Design the top of a laser cutting head whose body is 64 mm wide and reaches 32 mm in front of the beam axis and 63 mm behind it, with its front corners chamfered by 4.5 mm. On the axis it carries the fibre socket, with 10 mm of M30 × 1.5 thread, and 45 mm behind that a control socket with 8 mm of M16 × 1.5; four M4 threads in the body lie 26 mm to each side, 10 mm in front of the axis and 55 mm behind. Water at 4 bar must carry heat away from round the fibre socket, through two M10 × 1 elbows on the right-hand side, 20 mm in front of the axis and 22 mm behind, and we need 300 a year.

The heat enters at the fibre socket's thread, so the water should pass close to it. I mill the cap from 6061, which conducts well, and drill the channel instead of adding a cooling jacket.

Two 6 mm holes run in from the elbows, 54 mm deep, one on each side of the socket. A 5 mm hole from the front joins them on the far side, and a screw plug closes its M8 × 1 mouth. The water thus goes round three sides of the socket, with 2 mm of metal left at the nearest points.

The cap is 16 mm thick, which leaves 3 mm above and below the M10 threads and gives both sockets their full thread. The four M4 heads are sunk 5 mm. Its outline follows the body, with 4.5 mm chamfers at the front.

The model, in build123d:

```python
"""Head cap. Its origin lies on the beam axis at the cap's underside, with the front toward -y and the top toward +z.

The places below are first given in the head's frame, whose origin lies 190 mm behind the axis and 52 mm above the body's top.
"""

from math import acos, radians, sin, tan
from typing import NamedTuple
from build123d import *

X, Y, Z, O = Vector(1, 0, 0), Vector(0, 1, 0), Vector(0, 0, 1), Vector(0, 0, 0)
PITCH = {3: 0.5, 4: 0.7, 5: 0.8, 6: 1, 8: 1.25, 10: 1.5, 12: 1.75}  # ISO 261, coarse
CLEARANCE = {3: 3.4, 4: 4.5, 5: 5.5, 6: 6.6, 8: 9, 10: 11, 12: 13.5}  # ISO 273, medium
LINK_DOWEL = (6, 16)  # ISO 2338: diameter, length; the cap itself has no dowel


class Holes(NamedTuple):
    """Like holes, from their mouths inward against out: drilled, flat (bottomed), reamed or tapped."""

    points: list
    out: Vector
    d: float
    depth: float
    kind: str = "drilled"
    thread: float = 0
    pitch: float = 0


class Bore(NamedTuple):
    """A round seat. rough: the diameter that is open already; lead: the chamfer of a fit; island: a spigot left standing."""

    points: list
    out: Vector
    d: float
    depth: float
    rough: float = 0
    lead: float = 0
    island: float = 0


class Pocket(NamedTuple):
    """A pocket inside the corners. lead: the chamfer of its mouth; rough: the width that is open already."""

    points: list
    out: Vector
    radius: float
    depth: float
    lead: float = 0
    rough: float = 0


class Facing(NamedTuple):
    """A face that stands free: all inside the corners is taken off."""

    points: list
    out: Vector
    depth: float


class Groove(NamedTuple):
    """An undercut ring between two diameters, open toward the first."""

    points: list
    out: Vector
    mouth: float
    root: float
    depth: float


class Screws(NamedTuple):
    """Like screws. The points lie on the tapped face, and the heads or their washers bear at grip from it, toward out."""

    size: int
    length: int
    points: list
    out: Vector
    grip: float
    standard: str = "ISO4762"
    washer: float = 0

    def tapped(self, through=0, above=0):
        """Blind threads, or threads through a wall of that thickness; above: they start so far outside a curved face."""
        pitch = PITCH[self.size]
        thread = above + (through + 2.5 * pitch if through else round(self.length - self.grip - self.washer + 1.5 * pitch + 0.5))
        return Holes([p + self.out * above for p in self.points], self.out, self.size, thread + 2 * pitch, "tapped", thread, pitch)

    def cleared(self, d=0):
        return Holes([p + self.out * (self.grip + 0.5) for p in self.points], self.out, d or CLEARANCE[self.size], self.grip + 1)

    def sunk(self, d, depth):
        return Holes([p + self.out * (self.grip + depth) for p in self.points], self.out, d, depth, "flat")

    def dowel(self, side=1):
        """The hole that clocks a bolt circle, between its first two screws: in the tapped piece, or (side -1) in the other."""
        centre = sum(self.points, O) / len(self.points)
        a, b = (p - centre for p in self.points[:2])
        return dowel_holes([centre + (a + b).normalized() * a.length], self.out * side)

    def dowel_slot(self, side=1):
        return radial_slot(self.dowel(side), sum(self.points, O) / len(self.points))

    def feet(self):
        return [standing(p, self.out) for p in self.points]

    def places(self):
        return [foot * Pos(0, 0, self.grip) for foot in self.feet()]


def across(out):
    """The direction from which angles about out are counted."""
    return Y if abs(out.X) > 0.999 else (X - out * out.X).normalized()


def standing(point, out=Z, side=None):
    """The place of a piece that stands on the point with its z along out and its x toward side."""
    return Plane(Vector(point), side or across(out), out).location


def square(centre, out, length, width=0, side=None):
    u = side or across(out)
    return [Vector(centre) + u * a * length / 2 + out.cross(u) * b * (width or length) / 2 for a, b in ((-1, -1), (1, -1), (1, 1), (-1, 1))]


def inset(corners, by):
    """The polygon with each side moved inward."""
    points = [Vector(*p) for p in corners]
    hand = 1 if sum(a.cross(b).Z for a, b in zip(points, points[1:] + points[:1])) > 0 else -1
    moved = []
    for before, p, after in zip(points[-1:] + points, points, points[1:] + points[:1]):
        m, n = Z.cross(p - before).normalized() * hand, Z.cross(after - p).normalized() * hand
        moved.append(tuple(p + (m + n) * by / (1 + m.dot(n)))[:2])
    return moved


def dowel_holes(points, out, dowel=LINK_DOWEL):
    return Holes(points, out, dowel[0], dowel[1] / 2 + 1.5, "reamed")


def radial_slot(hole, centre):
    """A clocking dowel's free end lies in a slot that points at the pilot."""
    mouth = hole.points[0]
    return Pocket(square(mouth, hole.out, hole.d + 2, hole.d + 0.02, (mouth - centre).normalized()), hole.out, hole.d / 2 - 0.01, hole.depth - 1)


def seen_from(place, *features):
    """Features that are given in the head's frame, in the frame of a piece at that place."""
    plane = Plane(place)
    return [f._replace(points=[plane.to_local_coords(p) for p in f.points], out=plane.to_local_coords(plane.origin + f.out)) for f in features]


SOCKET_THREAD = (16, 1.5)
PORT_THREAD = (10, 1)
HEAD_WIDTH = 64
HEAD_BACK = -127
HEAD_FRONT = -222
HEAD_TOP = -52
HEAD_CHAMFER = 4.5
BEAM = Y * -190
HEAD_CAP = 16
CAP_TOP = HEAD_TOP + HEAD_CAP
QBH_THREAD = (30, 1.5)
WATER_PORTS = [Vector(HEAD_WIDTH / 2, y, HEAD_TOP + HEAD_CAP / 2) for y in (-210, -168)]
CONTROL_SOCKET = Vector(0, -145, CAP_TOP)
HEAD_CAP_SCREWS = Screws(4, 20, [Vector(x, y, HEAD_TOP) for x in (-26, 26) for y in (-200, -135)], Z, 11)
ON_HEAD_CAP = Pos(BEAM + Z * HEAD_TOP)
HEAD_SIDE = [(HEAD_WIDTH / 2 - HEAD_CHAMFER, HEAD_FRONT - BEAM.Y), (HEAD_WIDTH / 2, HEAD_FRONT - BEAM.Y + HEAD_CHAMFER), (HEAD_WIDTH / 2, HEAD_BACK - BEAM.Y)]
HEAD_CAP_OUTLINE = HEAD_SIDE + [(-x, y) for x, y in HEAD_SIDE[::-1]]
WATER_PLUG, PLUG_THREAD = Vector(-19.5, HEAD_FRONT, WATER_PORTS[0].Z), (8, 1)  # DIN 906
HEAD_CAP_CUTS = seen_from(
    ON_HEAD_CAP,
    Holes([BEAM + Z * CAP_TOP], Z, QBH_THREAD[0], HEAD_CAP + 6, "tapped", HEAD_CAP + 3, QBH_THREAD[1]),
    Holes([CONTROL_SOCKET], Z, SOCKET_THREAD[0], HEAD_CAP + 6, "tapped", HEAD_CAP + 3, SOCKET_THREAD[1]),
    HEAD_CAP_SCREWS.sunk(8, 5),
    HEAD_CAP_SCREWS.cleared(),
    Holes(WATER_PORTS, X, PORT_THREAD[0], 9, "tapped", 7, PORT_THREAD[1]),
    Holes(WATER_PORTS, X, 6, 54),  # the cooling water passes round the fibre socket
    Holes([WATER_PLUG], -Y, PLUG_THREAD[0], 13, "tapped", 11, PLUG_THREAD[1]),
    Holes([WATER_PLUG], -Y, 5, 54),
)


def outline(corners, radius=0):
    """A closed wire round the corners, rounded by one radius or by one for each."""
    points = [Vector(p) for p in corners]
    if not radius:
        return Wire.make_polygon(points)
    radii = radius if isinstance(radius, list) else [radius] * len(points)
    arcs = []
    for before, p, after, r in zip(points[-1:] + points, points, points[1:] + points[:1], radii):
        a, b = (before - p).normalized(), (after - p).normalized()
        half = acos(a.dot(b)) / 2
        arcs.append((p + a * r / tan(half), p + (a + b).normalized() * r * (1 / sin(half) - 1), p + b * r / tan(half)))
    return Wire([e for arc, following in zip(arcs, arcs[1:] + arcs[:1]) for e in (Edge.make_three_point_arc(*arc), Edge.make_line(arc[2], following[0]))])


def prism(corners, way, radius=0):
    return Solid.extrude(Face(outline(corners, radius)), way)


def half_section(profile):
    return Face(Wire.make_polygon([(r, 0, z) for r, z in profile]))


def skin(plane, stations):
    """A body lofted through (level, corners, radius, blend) stations: straight between them, and rounded over blend at each."""
    rows = [([Vector(*p, level) for p in corners], r if isinstance(r, list) else [r] * len(corners)) for level, corners, r, _ in stations]

    def mix(a, b, share):
        return tuple([u + (v - u) * share for u, v in zip(*pair)] for pair in zip(a, b))

    def toward(a, b, length):
        return mix(a, b, min(length / max((q - p).length for p, q in zip(a[0], b[0])), 0.48))

    spans, start = [], rows[0]
    for before, row, after, (*_, blend) in zip(rows, rows[1:], rows[2:], stations[1:]):
        first, last = toward(row, before, blend), toward(row, after, blend)
        spans += [[start, first]] + [[first, mix(mix(first, last, 0.5), row, 0.5), last]] * bool(blend)
        start = last
    spans.append([start, rows[-1]])
    sides = [face for span in spans for face in Shell.make_loft([outline(*row) for row in span], len(span) == 2).faces()]
    return plane.location * Solid(Shell(sides + [Face(outline(*rows[0])), Face(outline(*rows[-1]))])).fix()


def pocket_mouth(f):
    place = standing(f.points[0], f.out)
    corners = [(p.X, p.Y) for p in seen_from(place, f)[0].points]
    return skin(Plane(place), [(-f.lead, corners, f.radius, 0), (0, inset(corners, -f.lead), f.radius + f.lead, 0)])


def cutters(feature):
    """What a machined feature takes away."""
    f, depth = feature, feature.depth
    if isinstance(f, (Pocket, Facing)):
        well = prism([p + f.out * 0.02 for p in f.points], -f.out * (depth + 0.02), getattr(f, "radius", 0))
        return [well, pocket_mouth(f)] if getattr(f, "lead", 0) else [well]
    if isinstance(f, Groove):
        profile = [(f.mouth / 2, 0), (f.root / 2, 0), (f.root / 2, -depth), (f.mouth / 2, -depth)]
    elif isinstance(f, Bore) and f.island:
        profile = [(f.island / 2 - f.lead, 0), (f.d / 2, 0), (f.d / 2, -depth), (f.island / 2, -depth)] + [(f.island / 2, -f.lead)] * bool(f.lead)
    elif isinstance(f, Bore):
        profile = [(0, 0), (f.d / 2 + f.lead, 0)] + [(f.d / 2, -f.lead)] * bool(f.lead) + [(f.d / 2, -depth), (0, -depth)]
    else:
        drill = {"tapped": tap_drill(f), "reamed": f.d - 0.2}.get(f.kind, f.d)
        full = {"tapped": f.thread, "reamed": depth - 1}.get(f.kind, 0)
        point = 0 if f.kind == "flat" or drill > 25 else drill / 2 / tan(radians(70))
        profile = [(0, 0), (f.d / 2, 0)] + [(f.d / 2, -full), (drill / 2, -full)] * bool(full) + [(drill / 2, -depth), (0, -depth - point)]
    cutter = Solid.revolve(half_section(profile), 360, Axis.Z)
    return [standing(p, f.out) * cutter for p in f.points]


def tap_drill(holes):
    core = holes.d - holes.pitch
    return round(core + 0.01, 1) if core < 13 else round(core * 2 - 0.01) / 2


def machine(features):
    """Cuts the features from the piece that is being built."""
    add([cutter for feature in features for cutter in cutters(feature)], mode=Mode.SUBTRACT)


def thread(d, pitch, start, end, male=True):
    return {"male": male, "d": d, "pitch": pitch, "from": start, "to": end}


corners = HEAD_CAP_OUTLINE
thickness = HEAD_CAP
radius = 0
features = HEAD_CAP_CUTS

with BuildPart() as piece:
    extrude(Face(outline(corners, radius)), thickness, Z)
    if features:
        machine(features)

result = piece.part
```
